- The rotating top of a robot that carries 1000 kg shelves on rubber pads. 2,000 a year.
- Datum: the top face of the slewing ring beneath, and its axis.
- Ring: collar of 406 mm diameter to centre on; twelve M8 threads on 378, first at 15°.
- Pads sit from radius 282 outward, on a face 30 above the datum. They pass on 9.8 kN and up to 280 N·m.
- Centre cover: 434 diameter, 4 thick, flush with that face; six M4 on 400.
- A fixed camera housing, 210 diameter, stands in the middle up to 17 above the datum.
- The hood's opening round it is 782.
- A thin steel band, 771 inside diameter, hangs from the rim on twelve M3 screws.
- An M8 screw at radius 335, 222°, seated 6 above the datum, is the home mark.
- Keep it light: it is lifted with every shelf.

Light, stiff and only 30 mm deep: a ribbed plate in A356-T6, sand cast face down, then faced on both sides and drilled.

- The deck is 7 mm, with twelve ribs from the hub ring to the rim. The pads load it at a mean radius of 334. Where the hub's thickening ends, at 234, each rib takes 9,810 × 100 mm / 12 = 82 N·m, about 45 MPa with its share of the deck.
- The ribs stay deep almost to the rim, so metal can feed it from the hub as the casting freezes.
- A 3 mm lip, bored to 406.1, centres the plate on the ring's collar. The M8 heads sink into counterbores under the cover.
- At 776 mm it clears the hood by 3. The rim is turned to 771 for the band.
- The opening is 218, which leaves 4 mm round the camera housing.
- Edges that a hand meets are chamfered 0.4.

CAD program (FreeCAD, mm):

```python
"""Turntable. The origin lies on the floor under the axis; with the lift down, the ring's top face is at z = 242. The robot's front is toward -y."""

import FreeCAD as App
import Part
from FreeCAD import Vector
import math

HEIGHT = 275
EDGE_BREAK = 0.4
TABLE_R = 388
CENTRE_R = 217
PAD_T = 3
PADS = 12
DRAFT = 1.5
STOCK = 2
ROOT_R = 2
FRAME_Z1 = 202
RING_RACE = 344
RING_H = 40
OUTER_CIRCLE = 378
TABLE_Z0, TABLE_Z1, TABLE_DECK, CENTRE_T, CENTRE_CIRCLE = FRAME_Z1 + RING_H, HEIGHT - PAD_T, 7, 4, 400
RING_COLLAR = OUTER_CIRCLE + 28
TABLE_LIP = 3
TABLE_RIM_Z = 255
GUARD_R = TABLE_R - 2.5
GUARD_Z = (209, 266)
GUARDS = 4
GUARD_HOLES = (-41, 0, 41)
HOME_R = 335
HOME_ANGLE = 222
FLAG_Z = 248
FLAG_BOSS = 22
SHROUD_D = 206
PITCH = {3: 0.5, 4: 0.7, 5: 0.8, 6: 1, 8: 1.25, 10: 1.5, 12: 1}  # coarse threads, but for M12 x 1, which is fine
ORIGIN, UP = Vector(0, 0, 0), Vector(0, 0, 1)


def sin(a):
    return math.sin(math.radians(a))


def cos(a):
    return math.cos(math.radians(a))


def polar(radius, angle, about=(0, 0)):
    return about[0] + radius * cos(angle), about[1] + radius * sin(angle)


def circle_of(d, count, start=0.0, about=(0, 0)):
    return [polar(d / 2, start + 360 * k / count, about) for k in range(count)]


def turned(*profile):
    """Revolves an outline of (diameter, z) about z."""
    points = [Vector(d / 2, 0, z) for d, z in profile]
    return Part.Face(Part.makePolygon(points + points[:1])).revolve(ORIGIN, UP, 360)


def hole(kind, d, depth, at, along):
    """A tapped hole is drilled three pitches deeper than its thread."""
    tools = [Part.makeCylinder(d / 2, depth + 1, at - along, along)]
    if kind == "tap":
        tools.append(Part.makeCylinder(round(d - PITCH[d], 1) / 2, depth + 3 * PITCH[d], at, along))
    return tools


def holes(kind, d, depth, points, z, way=-1):
    return [tool for x, y in points for tool in hole(kind, d, depth, Vector(x, y, z), Vector(0, 0, way))]


HOME_AT = polar(HOME_R, HOME_ANGLE)


def groove(d, z0, z1):
    return turned((d, z0), (d + 20, z0), (d + 20, z1), (d, z1))


TABLE_SCREWS, CENTRE_SCREWS, RECESS_Z = circle_of(OUTER_CIRCLE, 12, 15), circle_of(CENTRE_CIRCLE, 6, 30), TABLE_Z1 - CENTRE_T
TABLE_HUB, TABLE_PILOT = (RING_RACE + 2, RING_COLLAR + 18), RING_COLLAR + 0.1
GUARD_SCREW_Z = (TABLE_RIM_Z + GUARD_Z[1]) / 2
GUARD_TAPS, GUARD_SEAT_Z = [], GUARD_Z[1] + 0.5
for k in range(GUARDS):
    for angle in GUARD_HOLES:
        outward = Vector(*polar(1, 360 * (k + 0.5) / GUARDS + angle - 90), 0)
        GUARD_TAPS += hole("tap", 3, 11, outward * GUARD_R + UP * GUARD_SCREW_Z, outward * -1)
TABLE_EDGES = [(TABLE_R, GUARD_SEAT_Z, 1, -1), (TABLE_R, TABLE_Z1, 1, 1), (CENTRE_R + 1, TABLE_Z1, -1, 1)]  # chamfered: radius, height, and the ways that each looks, outward and upward
TABLE_HOLES = holes("drill", 9, RECESS_Z - TABLE_Z0 + 0.5, TABLE_SCREWS, TABLE_Z0, 1) + holes("tap", 8, 14, [HOME_AT], FLAG_Z, 1)
TABLE_TOP_HOLES = holes("flat", 15, 10, TABLE_SCREWS, RECESS_Z) + holes("tap", 4, 11, CENTRE_SCREWS, RECESS_Z)


def turntable_casting():
    """A deck with a rim, a hub ring and twelve ribs that are deep enough to feed the rim from the hub."""
    top, under, edge, (hub_in, hub_out), well = TABLE_Z1, TABLE_Z1 - TABLE_DECK, 2 * TABLE_R, TABLE_HUB, SHROUD_D + 12
    sections = []
    for x, z in ((hub_out / 2 - 6, TABLE_Z0 + 5), (TABLE_R - 5, TABLE_RIM_Z + 3)):
        corners = [Vector(x, -6, z), Vector(x, 6, z), Vector(x, 7.5, under + 1), Vector(x, -7.5, under + 1)]
        sections.append(Part.makePolygon(corners + corners[:1]))
    rib = Part.makeLoft(sections, True, False)

    table = turned((well, RECESS_Z), (2 * CENTRE_R + 2, RECESS_Z), (2 * CENTRE_R + 2, top), (edge - 0.1 * (top - RECESS_Z - STOCK), top), (edge, RECESS_Z + STOCK), (edge - 1, TABLE_RIM_Z), (edge - 15, TABLE_RIM_Z),
                   (edge - 16, under), (hub_out + 44, under), (hub_out + 2, under - 9), (hub_out, TABLE_Z0 - TABLE_LIP), (hub_in, TABLE_Z0 - TABLE_LIP), (hub_in - 2, RECESS_Z - 10),
                   (hub_in - 12, RECESS_Z - 6), (well + 1, RECESS_Z - 6))
    table = table.fuse([rib.rotated(ORIGIN, UP, 360 * k / PADS) for k in range(PADS)])

    def is_root(e):
        """True for the inside corners of the underside."""
        box, start = e.BoundBox, e.Vertexes[0].Point
        if not TABLE_Z0 < e.CenterOfMass.z < under + 1:
            return False
        seam = max(abs(box.YMin), abs(box.YMax)) < 0.1
        rim_foot = abs(box.ZMin - TABLE_RIM_Z) < 0.01 and abs(box.ZMax - TABLE_RIM_Z) < 0.01
        well_edge = math.hypot(start.x, start.y) < well / 2 + 2
        rib_foot = e.Length > 100 and box.ZLength > 5
        return not (seam or rim_foot or well_edge or rib_foot)

    table = table.makeFillet(ROOT_R, [e for e in table.Edges if is_root(e)])

    boss_at, boss_h = Vector(*HOME_AT, under), under - FLAG_Z
    boss = Part.makeCone(FLAG_BOSS / 2, FLAG_BOSS / 2 - boss_h * math.tan(math.radians(DRAFT)), boss_h, boss_at, Vector(0, 0, -1))
    table = table.fuse(boss)
    return table.makeFillet(ROOT_R, [e for e in table.Edges if e.CenterOfMass.distanceToPoint(boss_at) < 0.1])


table = turntable_casting()
table = table.cut(Part.makeCylinder(TABLE_PILOT / 2, TABLE_LIP, Vector(0, 0, TABLE_Z0 - TABLE_LIP)))
table = table.cut(groove(2 * GUARD_R, TABLE_RIM_Z, GUARD_SEAT_Z))
for radius, z, out, up in TABLE_EDGES:
    table = table.cut(turned((2 * (radius - out * (EDGE_BREAK + 1)), z + up), (2 * (radius + out), z + up), (2 * (radius + out), z - up * (EDGE_BREAK + 1))))
table = table.cut(TABLE_HOLES + TABLE_TOP_HOLES + GUARD_TAPS)

result = table
Part.show(result)
```
